- Carries the swing drive of a robot's middle leg out from the side of the body.
- Coordinates start on the drive's axis at its flange face, with the output toward +z.
- Body wall: its outer face is at x = -122 and it is 102 mm high (y = ±51). Screws come through 5.5 mm holes at y = -38, 0 and 38; there are slip-fit holes for 5 mm dowels at y = ±24. All are at z = 0.
- Drive: nose 78 mm across and 6 mm high; flange 96 mm across, 7 mm thick, behind z = 0; six M4 threads on a 44 mm radius from 30°; a 4 mm dowel at 180° on that radius.
- The leg's hip turns in front of z = 7.
- Load: 130 N m about the drive's axis, together with 700 N up or down at that axis.
- Used on ice, from -10 °C. Four a year.

Load at the wall is the drive's 130 N m plus 700 N × 0.122 m = 85 N m, so 215 N m in the plane of the bracket. A flat plate standing on edge is the stiff way to take it. With its outer screws 76 mm apart, they see about 215/0.076 = 2.8 kN, which M5 holds.

The plate is 12 mm thick. Threads go 14 mm into its root edge, in a solid band 22 mm deep, and two 5 mm dowels fix the height. I use 7075 because those edge threads carry the leg.

Between root and drive a pocket leaves a 4 mm web, with rims at least 9 mm wide above and below it. The stress there is 215,000 × 51/666,000 = 16 MPa, so the metal removed isn't missed. The drive's nose fits a 78 mm bore in a 6 mm web with countersunk M4 screws, clear of the hip. The seat and pocket are milled from one side, the countersinks from the other.

The model, in CadQuery:

```python
"""Drive outrigger."""

from math import acos, atan2, cos, hypot, sin
import cadquery as cq

MIDDLE_Y = 272
PITCH = {3: 0.5, 4: 0.7, 5: 0.8, 6: 1}
CLEAR = {3: 3.4, 4: 4.5, 5: 5.5, 6: 6.6}
SINK = 2.24  # ISO 10642 head, in diameters
DRILL_POINT = 0.3  # 118 degrees, in diameters
SLIP = 0.015  # added to the radius of a slip-fit dowel hole
NOSE_R = 39
FLANGE_R = 48
FLANGE_BOLT_R = 44
FLANGE_DOWEL = 4
MOUNT_T = 6
OUTRIGGER_T, OUTRIGGER_R, OUTRIGGER_SCREWS, OUTRIGGER_DOWELS = 12, 52, (-38, 0, 38), (-24, 24)
FRAME_DOWEL, FRAME_DOWEL_IN = 5, 7
BODY_W = 300
ROOM_H = 102

FLANGE_PIN = (-FLANGE_BOLT_R, 0)


def lug_outline(radius, reach, half, z):
    """Round at the origin, with a straight root at x = -reach."""
    touch = atan2(half, -reach) - acos(radius / hypot(reach, half))
    x, y = radius * cos(touch), radius * sin(touch)
    return (
        cq.Workplane("XY", origin=(0, 0, z))
        .moveTo(-reach, half)
        .lineTo(x, y)
        .threePointArc((radius, 0), (x, -y))
        .lineTo(-reach, -half)
        .close()
    )


def bottom_reamed(d, depth):
    """Reamed down to the point of a twist drill."""
    core = round(d - 0.2, 1)
    return (
        cq.Workplane("XY")
        .polyline([(0, 0), (0, d / 2), (depth, d / 2), (depth, core / 2), (depth + DRILL_POINT * core, 0)])
        .close()
        .revolve(360, (0, 0), (1, 0))
    )


OUTRIGGER_REACH = MIDDLE_Y - BODY_W / 2

top = cq.Workplane("XY", origin=(0, 0, MOUNT_T))
root = cq.Workplane(cq.Plane(origin=(-OUTRIGGER_REACH, 0, 0), xDir=(0, -1, 0), normal=(-1, 0, 0)))

outrigger = lug_outline(OUTRIGGER_R, OUTRIGGER_REACH, ROOM_H / 2, MOUNT_T).extrude(-OUTRIGGER_T)

# Bore for a unit's nose and recess for its flange
outrigger = outrigger.cut(cq.Workplane("XY").circle(NOSE_R).extrude(MOUNT_T))
outrigger = outrigger.cut(cq.Workplane("XY").circle(FLANGE_R + 0.3).extrude(-OUTRIGGER_T))

x0, x1 = 22 - OUTRIGGER_REACH, -OUTRIGGER_R - 2
pocket = (
    cq.Workplane("XY", origin=((x0 + x1) / 2, 0, 2 - OUTRIGGER_T))
    .box(x1 - x0, 84, OUTRIGGER_T, centered=(True, True, False))
    .edges("|Z")
    .fillet(8)
)
outrigger = outrigger.cut(pocket)

outrigger = (
    outrigger.copyWorkplane(top)
    .polarArray(FLANGE_BOLT_R, 30, 360, 6)
    .cskHole(CLEAR[4], SINK * 4, 90, MOUNT_T)
    .copyWorkplane(top)
    .pushPoints([FLANGE_PIN])
    .hole(FLANGE_DOWEL + 2 * SLIP, MOUNT_T)
)

threads = [(u, 0) for u in OUTRIGGER_SCREWS]
outrigger = (
    outrigger.copyWorkplane(root)
    .pushPoints(threads)
    .hole(5, 14)
    .copyWorkplane(root)
    .pushPoints(threads)
    .hole(5 - PITCH[5], 14 + 2 * PITCH[5])
)

pin = bottom_reamed(FRAME_DOWEL, FRAME_DOWEL_IN)
for u in OUTRIGGER_DOWELS:
    outrigger = outrigger.cut(pin.translate((-OUTRIGGER_REACH, u, 0)))

result = outrigger
```
